Near the slow end of a servo's train, a wheel is driven by a steel pinion 5.55 mm away, with 8 teeth of module 0.3 at 20°, a shift of +0.6 and 3.28 mm over the tips. It hands 71 mN m, the worst jam, to a second steel pinion on its own axis, whose 8 teeth, of the same module and angle but shifted by +0.5, are turned down to 2.53 mm below a shoulder 1.2 mm above the gear's resting face and whose spline end has a 0.1 mm chamfer. Neighbouring gears pass 0.5 mm below that face and 1.7 mm above it, the room is 9.8 mm wide, a smaller gear underneath, 2.53 mm across its end, supports the stack, and 100,000 are needed a year.

On the small spline the torque becomes 71 / 1.145 = 62 N. Spread over eight flanks, about 0.22 mm high and 1.0 mm long, that is some 35 MPa. The driving teeth bear far more, about 1,400 MPa of Hertz pressure, so the wheel is 42CrMo4 like its partners.

It has 29 teeth shifted by -0.6, is 9.0 mm across the tips and 1.2 mm thick, and clears the gears above and below by 0.5 mm. The bar is turned, the splined bore broached, and the teeth hobbed from that bore so that they run true to it.

The bore is 2.50 mm over its slots, for a press of 0.01 to 0.03 mm. A 0.1 mm lead-in on top guides the pinion in. The underside stays flat to the bore, so the gear below also keeps the wheel from leaving its shoulder.

CAD program (CadQuery, mm):

```python
"""Third wheel."""

import math
import cadquery as cq

MODULE = 0.3
TEETH_SUM = 37  # of each pair
PINION_TEETH = {0: 7, 1: 7, 2: 8, 3: 8}  # 0 is the motor's
WHEEL_TEETH = {gear + 1: TEETH_SUM - teeth for gear, teeth in PINION_TEETH.items()}  # 4 is the output gear
FACE = {1: 0.7, 2: 0.8, 3: 1.2, 4: 3.0}
PRESSURE_ANGLE = 20
SHIFT = {1: 0.5, 2: 0.5, 3: 0.6, 4: 0.5}  # of each stage: its pinion plus, its wheel minus
PINION_TIP_D = {0: 2.93, 1: 2.93, 2: 3.28, 3: 3.25}  # leaves a land of a quarter module
WHEEL_ADDENDUM, DEDENDUM = 1.1, 1.25  # modules; the long tips keep each mesh unbroken until its centres open by 0.1
BACKLASH = 0.03  # off the wheels' teeth
SEAT_D = {1: 2.0, 2: 2.5, 3: 2.5}  # over the slots of each wheel's splined bore
SEAT_DRILL_D = {1: 1.75, 2: 2.05, 3: 2.05}
FLANK_PRESS = 0.01
SMALL_CHAMFER = 0.1


def wheel_tip_d(gear):
    return MODULE * (WHEEL_TEETH[gear] + 2 * (WHEEL_ADDENDUM - SHIFT[gear]))


def gear_outline(teeth, shift, tip_d, thinner=0.0):
    """Hobbed spur teeth, the first on +X: the root curve that the hob's corner leaves, then the involute."""
    alpha, step = math.radians(PRESSURE_ANGLE), 2 * math.pi / teeth
    pitch_r, tip_r = MODULE * teeth / 2, tip_d / 2
    base_r, root_r = pitch_r * math.cos(alpha), pitch_r - MODULE * (DEDENDUM - shift)

    def half_thickness(depth):
        return (MODULE * (math.pi / 4 + depth * math.tan(alpha)) - thinner / 2) / pitch_r

    def involute(r):
        roll = math.acos(base_r / r)
        return half_thickness(shift) + math.tan(alpha) - alpha - math.tan(roll) + roll

    def root(r):
        roll = math.acos(root_r / r)
        return half_thickness(DEDENDUM) + root_r * math.tan(roll) / pitch_r - roll

    def spaced(low, high):
        return [low + (high - low) * (k / 4) ** 2 for k in range(5)]

    def at(r, angle):
        return r * math.cos(angle), r * math.sin(angle)

    form_r = next(r for r in (base_r + k / 1000 for k in range(1000)) if involute(r) <= root(r))
    flank = [(r, involute(r)) for r in spaced(form_r, tip_r)]
    foot = [(r, root(r)) for r in spaced(root_r, form_r)[:-1]] + flank[:1]
    outline = cq.Workplane("XY")
    for mid in (k * step for k in range(teeth)):
        outline = (
            outline.spline([at(r, mid - half) for r, half in foot])
            .spline([at(r, mid - half) for r, half in flank])
            .threePointArc(at(tip_r, mid), at(tip_r, mid + involute(tip_r)))
            .spline([at(r, mid + half) for r, half in reversed(flank)])
            .spline([at(r, mid + half) for r, half in reversed(foot)])
            .threePointArc(at(root_r, mid + step / 2), at(root_r, mid + step - root(root_r)))
        )
    return outline.close()


def pinion_outline(gear, thinner=0.0):
    return gear_outline(PINION_TEETH[gear], SHIFT[gear + 1], PINION_TIP_D[gear], thinner)


def wheel_outline(gear):
    return gear_outline(WHEEL_TEETH[gear], -SHIFT[gear], wheel_tip_d(gear), BACKLASH)


def seat(gear):
    """A wheel's bore: the section of its pinion's turned-down teeth, half a pitch back from the wheel's own."""
    return (
        pinion_outline(gear, FLANK_PRESS)
        .extrude(FACE[gear])
        .rotate((0, 0, 0), (0, 0, 1), -180 / WHEEL_TEETH[gear])
        .intersect(cq.Workplane("XY").circle(SEAT_D[gear] / 2).extrude(FACE[gear]))
        .union(cq.Workplane("XY").circle(SEAT_DRILL_D[gear] / 2).extrude(FACE[gear]))
    )


def mouth_d(gear):
    return SEAT_D[gear] + 2 * SMALL_CHAMFER


gear = 3

mouth_r = mouth_d(gear) / 2
mouth = (
    cq.Workplane("XZ")
    .polyline([(0, FACE[gear]), (mouth_r, FACE[gear]), (0, FACE[gear] - mouth_r)])
    .close()
    .revolve(360, (0, 0, 0), (0, 1, 0))
)

result = wheel_outline(gear).extrude(FACE[gear]).cut(mouth).cut(seat(gear))
```
